In the head of a service robot, a touch screen leans back by 33°. Design the piece that backs it and carries the head's computer. Datum: centre of the screen's back; u runs up the slope, x across.

- Screen back: 161 × 88 mm; a flat cable leaves it near the centre and runs to the computer
- Computer board: 110 × 58 mm, 70 g, on 8 mm standoffs at x = ±50, u = ±24
- Two bosses with M3 threads hang from the head's top: x = ±66, level faces 38.8 mm above the datum and 39.9 mm into the head
- Finger push on the screen: 30 N at its centre; give under 1 mm
- It goes in from below, past the head's open foot; width inside about 185 mm
- Nothing below u = −40
- Indoors; 200 a year

The fixing faces are level and the screen leans by 33°, so one fold of 57° joins them. Laser-cut 5052-H32, 1.5 mm thick, takes that bend and pressed-in standoffs, and stays light.

The sloping plate is 150 mm wide and runs from u = −32 to the bend at about 45. It supports the middle of the screen and all four standoffs, in 4.2 mm holes. A 60 × 30 mm window with rounded corners lets the flat cable through at the centre.

The flange runs 22 mm beyond the bend, level under the bosses, with two 3.4 mm holes. Screws go in from below, the only open side.

A 30 N push acts about 54 mm from the screws: 1.6 N m on the 54 mm³ of the flange's full width, less the holes, is 30 MPa on average. The sloping plate gives about 0.3 mm and the flange's bending about 0.4 mm more. Both stress and give rise where the load gathers at the two bosses, so the 1 mm limit is to be tested.

The part in CadQuery (millimetres):

```python
"""Screen bracket. Backs the screen and carries the head computer; its flange hangs level under the bosses."""

import math
import cadquery as cq

CLEAR = {3: 3.4, 4: 4.5, 5: 5.5, 6: 6.6, 8: 9}  # ISO 273, medium
STANDOFF_D = 4.2
HEAD_H = 89
HEAD_T = 3
HEAD_FOOT, HEAD_TOP = (-258, -78), (-200, -114)
SCREEN_T = 5
SCREEN_UP = 52
SCREEN_SCREWS, SCREEN_BOSS_Z = [(-66, -183), (66, -183)], 78
SCREEN_BRACKET_W, SCREEN_BRACKET_LOW, SCREEN_BRACKET_FLANGE, SCREEN_BRACKET_T = 150, -32, 22, 1.5
HEAD_BOARD_HOLES = (100, 48)
SCREEN_LEAN = math.atan2(HEAD_TOP[0] - HEAD_FOOT[0], HEAD_H)
SCREEN_PLANE = cq.Plane((0, HEAD_FOOT[0] + SCREEN_UP * math.sin(SCREEN_LEAN), SCREEN_UP * math.cos(SCREEN_LEAN)),
                        (1, 0, 0), (0, -math.cos(SCREEN_LEAN), math.sin(SCREEN_LEAN)))

BRACKET = cq.Location(SCREEN_PLANE) * cq.Location((0, 0, -HEAD_T - SCREEN_T), (0, 1, 0), 180)  # on the screen's back, looking into the head

t = SCREEN_BRACKET_T
sin, cos = math.sin(SCREEN_LEAN), math.cos(SCREEN_LEAN)
corner = (SCREEN_BOSS_Z - BRACKET.toTuple()[0][2]) / cos
setback = t * math.tan((math.pi / 2 - SCREEN_LEAN) / 2)  # from a sharp corner to its bend, per t of radius
flange = 2 * setback + SCREEN_BRACKET_FLANGE
tip = (corner + flange * sin, flange * cos)

bracket = (
    cq.Workplane("YZ")
    .polyline([
        (SCREEN_BRACKET_LOW, 0),
        (corner, 0),
        tip,
        (tip[0] - t * cos, tip[1] + t * sin),
        (corner - setback, t),
        (SCREEN_BRACKET_LOW, t),
    ])
    .close()
    .extrude(SCREEN_BRACKET_W / 2, both=True)
)
bracket = bracket.edges(cq.selectors.NearestToPointSelector((0, corner, 0))).fillet(2 * t)
bracket = bracket.edges(cq.selectors.NearestToPointSelector((0, corner - setback, t))).fillet(t)

cable = cq.Workplane("XY").rect(60, 30).extrude(t).edges("|Z").fillet(4)  # for the screen's flat cable
standoffs = cq.Workplane("XY").rarray(*HEAD_BOARD_HOLES, 2, 2).circle(STANDOFF_D / 2).extrude(t)
screws = (
    cq.Workplane(cq.Plane(BRACKET.inverse * cq.Location((0, 0, SCREEN_BOSS_Z))))
    .pushPoints(SCREEN_SCREWS)
    .circle(CLEAR[3] / 2)
    .extrude(-t)
)

result = bracket.cut(cable).cut(standoffs).cut(screws)
```
